Job: the lid of a wall-mounted electrical case, with two exhaust fans hanging from it. Origin midway between the fans' axes, at the cover's top edge; y runs toward the wall.

The lid sits flush inside a 1 mm cover. The cover's outside passes x ±79.5, y -71.5; ±88.5, -80.5; ±132.5, -80.5 (corner R12); ±132.5, 52; ±116, 68.5. Its M4 screws enter 10 below the edge: in front at x ±65, and on each side at y 18.5.

At the rear stands a back sheet, y 67.5 to 69, with M4 screws from behind at x ±55, 13 down. Its top edge lies 3 below the cover's between x ±112.8, and 1.5 below it beyond; at x ±114.5 the sheet turns toward the wall. The lid must lift off with the rear screws only slackened.

The fans are 92 square, 84 g each, at x ±63.75, and blow upward. Each takes four 4.8 mm countersunk tapping screws, 82.5 square, in 4.3 holes countersunk to 6.5 at the lid. No finger may reach a rotor. We build 3,000 a year.

The fans need grilles, and raised grilles call for a press. Once there is a press tool, it can also wipe down the flanges, so the part is a laser-cut blank of 1.5 mm DC01, formed and then pierced.

Each grille is 91 across and raised 3, which stiffens sheet weakened by slots. It has 15 inner and 24 outer slots of 14 x 4.2, too narrow for a finger. Together they open 39 x 55 = 2,145 mm² per fan.

Between the flanges, the rim follows the cover's inside with a gap of 0.2. Four flanges, 18 deep, meet the screws; those at the front and sides lie against the cover. Those at the front and sides have 5.4 holes for pressed-in M4 nuts. The rear one lies behind the back sheet, and its two 4.5 holes run out downward as open slots, so the lid lifts straight off.

The lid's holes for the fans' screws are countersunk for 9.3 heads, which lie flush. The heads are 2.25 deep, so they reach 0.75 into the fans; there they are 6.3 across, and clear the 6.5 mouths.

The part in FreeCAD (millimetres):

```python
"""Top plate."""

import math

import FreeCAD as App
import Part
from FreeCAD import Vector

CLEAR_M4 = 4.5
SHEET = 1.5
BEND_R = 1.5  # inside radius
FOLD = SHEET + BEND_R  # from the outside of a flange to the start of its bend
RELIEF, RELIEF_W = 0.8, 1.2  # a relief slit's reach past the bend, and its width
SIDE_X = 132.5
FRONT_Y = -80.5
COVER_T = 1
CORNER_R = 12
RECESS_X = 79.5
RECESS_DEPTH = 9  # its sides slope at 45 degrees
RECESS_Y = FRONT_Y + RECESS_DEPTH
CHAMFER_Y = 52
CHAMFER = 16.5
SCREW_INSET = 10  # from the cover's ends
FRONT_SCREW_X = 65
SIDE_SCREW_Y = 18.5
REAR_SCREW_X, REAR_INSET = 55, 13
BACK_Y = 67.5  # inside face
PLATE_GAP = 0.2  # to the cover
FLANGE_H = 18
FRONT_FLANGE_X = 80
SIDE_FLANGE_Y = (-67.5, 50.5)
REAR_FLANGE_X = 112
REAR_Y = BACK_Y + 2 * SHEET  # outside of the rear flanges
FAN_X = 63.75
GRILLE_D, GRILLE_FLAT_D, GRILLE_H = 91, 81, 3
SLOT_L, SLOT_W = 14, 4.2
SLOT_RINGS = ((27.2, 15, 23, 52), (40, 24, 10, 50))  # radius, count, angle of the first, slant from the radius
FAN_SCREW_HEAD = 9.3
FAN_SCREW_HOLE = 7.3
FAN_P = 82.5
CLINCH_HOLE = 5.4
SIDES = (-1, 1)
X_AXIS, Z_AXIS = Vector(1, 0, 0), Vector(0, 0, 1)


def both_sides(half):
    """A line of points on the right, preceded by its mirror image."""
    return [(-x, y) for x, y in reversed(half)] + list(half)


def shifted(points, by):
    """The line through the points, moved to its left."""
    points = [Vector(*p) for p in points]
    ways = [(b - a).normalize() for a, b in zip(points, points[1:])]
    lefts = [Vector(-w.y, w.x, 0) for w in (ways[0], *ways, ways[-1])]
    return [p + (a + b) * (by / (1 + a.dot(b))) for p, a, b in zip(points, lefts, lefts[1:])]


def rounded(points, radii):
    """Face on XY with its corners at the points, each rounded to its radius; 0 leaves it sharp."""
    corners = []
    for k, (p, radius) in enumerate(zip(points, radii)):
        if not radius:
            corners.append((p, None, p))
            continue
        back = (points[k - 1] - p).normalize()
        ahead = (points[(k + 1) % len(points)] - p).normalize()
        half = back.getAngle(ahead) / 2
        reach = radius / math.tan(half)
        middle = p + (back + ahead).normalize() * (radius / math.sin(half) - radius)
        corners.append((p + back * reach, middle, p + ahead * reach))
    edges = []
    last = corners[-1][2]
    for start, middle, end in corners:
        edges.append(Part.LineSegment(last, start).toShape())
        if middle is not None:
            edges.append(Part.Arc(start, middle, end).toShape())
        last = end
    return Part.Face(Part.Wire(edges))


def folded(points):
    """Section of a folded sheet on XY: one face runs through the points, the metal lies to its left."""
    other = shifted(points, SHEET)
    points = [Vector(*p) for p in points]
    radii, other_radii = [0], [0]
    for a, b, c in zip(points, points[1:], points[2:]):
        turns_left = (b - a).cross(c - b).z > 0
        radii.append(FOLD if turns_left else BEND_R)
        other_radii.append(BEND_R if turns_left else FOLD)
    return rounded(points + other[::-1], radii + [0, 0] + other_radii[::-1])


COVER_LINE = both_sides([(RECESS_X, RECESS_Y), (RECESS_X + RECESS_DEPTH, FRONT_Y), (SIDE_X, FRONT_Y), (SIDE_X, CHAMFER_Y), (SIDE_X - CHAMFER, CHAMFER_Y + CHAMFER)])
FLANGE_LINE = [(0, -FLANGE_H), (0, 0), (-FOLD - RELIEF, 0)]
SIDE_FLANGE_MIDDLE = sum(SIDE_FLANGE_Y) / 2
# middle, angle, length, hole diameter, hole places
TOP_FLANGES = [((0, REAR_Y), 90, 2 * REAR_FLANGE_X, CLEAR_M4, both_sides([(REAR_SCREW_X, -REAR_INSET)])),
               ((0, RECESS_Y + COVER_T), -90, 2 * FRONT_FLANGE_X, CLINCH_HOLE, both_sides([(FRONT_SCREW_X, -SCREW_INSET)])),
               *[((s * (SIDE_X - COVER_T), SIDE_FLANGE_MIDDLE), 90 - 90 * s, SIDE_FLANGE_Y[1] - SIDE_FLANGE_Y[0], CLINCH_HOLE,
                  [(s * (SIDE_SCREW_Y - SIDE_FLANGE_MIDDLE), -SCREW_INSET)]) for s in SIDES]]
TOP_RELIEFS = [(), (), (-1,), (1,)]


def flange_placement(middle, angle):
    """Frame of a flange: x points outward, y runs along it."""
    return App.Placement(Vector(*middle), App.Rotation(Z_AXIS, angle))


def end_plate_flat(flanges, reliefs):
    """The flat of an end plate, up to where its bends begin."""
    rim = shifted(COVER_LINE, COVER_T + PLATE_GAP)
    points = [Vector(rim[0].x, BACK_Y + SHEET, 0), *rim, Vector(rim[-1].x, BACK_Y + SHEET, 0)]
    radii = [0] * len(points)
    radii[3] = radii[-4] = CORNER_R - COVER_T - PLATE_GAP  # the outer front corners
    flat = rounded(points, radii).extrude(Vector(0, 0, -SHEET))
    cuts = []
    for (middle, angle, length, *_), ends in zip(flanges, reliefs):
        matrix = flange_placement(middle, angle).toMatrix()
        cuts.append(Part.makeBox(2 * FOLD, length, 3 * SHEET, Vector(-FOLD, -length / 2, -2 * SHEET)).transformed(matrix))
        for end in ends:
            corner = Vector(-FOLD - RELIEF, end * (length + RELIEF_W) / 2 - RELIEF_W / 2, -2 * SHEET)
            cuts.append(Part.makeBox(2 * (FOLD + RELIEF), RELIEF_W, 3 * SHEET, corner).transformed(matrix))
    return flat.cut(cuts)


def end_plate(flanges, reliefs):
    """The plate without its grilles and fan holes: outer face on z = 0, flanges toward -z."""
    folds, holes = [], []
    for middle, angle, length, diameter, places in flanges:
        placement = flange_placement(middle, angle)
        across = placement * App.Placement(Vector(0, length / 2, 0), App.Rotation(X_AXIS, 90))
        folds.append(folded(FLANGE_LINE).extrude(Vector(0, 0, length)).transformed(across.toMatrix()))
        for y, z in places:
            hole = Part.makeCylinder(diameter / 2, 3 * SHEET, Vector(-2 * SHEET, y, z), X_AXIS)
            holes.append(hole.transformed(placement.toMatrix()))
    return end_plate_flat(flanges, reliefs).fuse(folds).removeSplitter().cut(holes)


GRILLE_LAND = GRILLE_D / 2 + SHEET
GRILLE_LINE = [(GRILLE_LAND, 0), (GRILLE_D / 2, 0), (GRILLE_FLAT_D / 2, GRILLE_H), (0, GRILLE_H)]

blank = end_plate(TOP_FLANGES, TOP_RELIEFS)  # its flanges are lanced and wiped in a press

grille = folded(GRILLE_LINE).rotated(Vector(), X_AXIS, 90).revolve(Vector(), Z_AXIS, 360)
r = SLOT_W / 2
h = SLOT_L / 2 - r
slot = Part.Face(Part.Wire([
    Part.LineSegment(Vector(-h, -r, 0), Vector(h, -r, 0)).toShape(),
    Part.Arc(Vector(h, -r, 0), Vector(h + r, 0, 0), Vector(h, r, 0)).toShape(),
    Part.LineSegment(Vector(h, r, 0), Vector(-h, r, 0)).toShape(),
    Part.Arc(Vector(-h, r, 0), Vector(-h - r, 0, 0), Vector(-h, -r, 0)).toShape(),
])).extrude(Vector(0, 0, 3 * GRILLE_H)).translated(Vector(0, 0, -GRILLE_H))
slots = []
for radius, count, first, slant in SLOT_RINGS:
    for k in range(count):
        turn = App.Placement(Vector(), App.Rotation(Z_AXIS, first + k * 360 / count))
        place = App.Placement(Vector(radius, 0, 0), App.Rotation(Z_AXIS, slant))
        slots.append(slot.transformed((turn * place).toMatrix()))
grille = grille.cut(slots)

sink_h = (FAN_SCREW_HEAD - FAN_SCREW_HOLE) / 2  # 90 degree countersink
fan_screw = Part.makeCylinder(FAN_SCREW_HOLE / 2, SHEET, Vector(0, 0, -SHEET)).fuse(
    Part.makeCone(FAN_SCREW_HOLE / 2, FAN_SCREW_HEAD / 2, sink_h, Vector(0, 0, -sink_h)))
openings, grilles, cuts = [], [], []
for s in SIDES:
    openings.append(Part.makeCylinder(GRILLE_LAND, SHEET, Vector(s * FAN_X, 0, -SHEET)))
    grilles.append(grille.translated(Vector(s * FAN_X, 0, 0)))
    for i in SIDES:
        for j in SIDES:
            cuts.append(fan_screw.translated(Vector(s * FAN_X + i * FAN_P / 2, j * FAN_P / 2, 0)))
    # open slots: the plate lifts off its slackened rear screws
    cuts.append(Part.makeBox(CLEAR_M4, 2 * SHEET, FLANGE_H,
                             Vector(s * REAR_SCREW_X - CLEAR_M4 / 2, REAR_Y - SHEET, -REAR_INSET - FLANGE_H)))
top = blank.cut(openings).fuse(grilles).removeSplitter().cut(cuts)

result = top.removeSplitter()
Part.show(result)
```
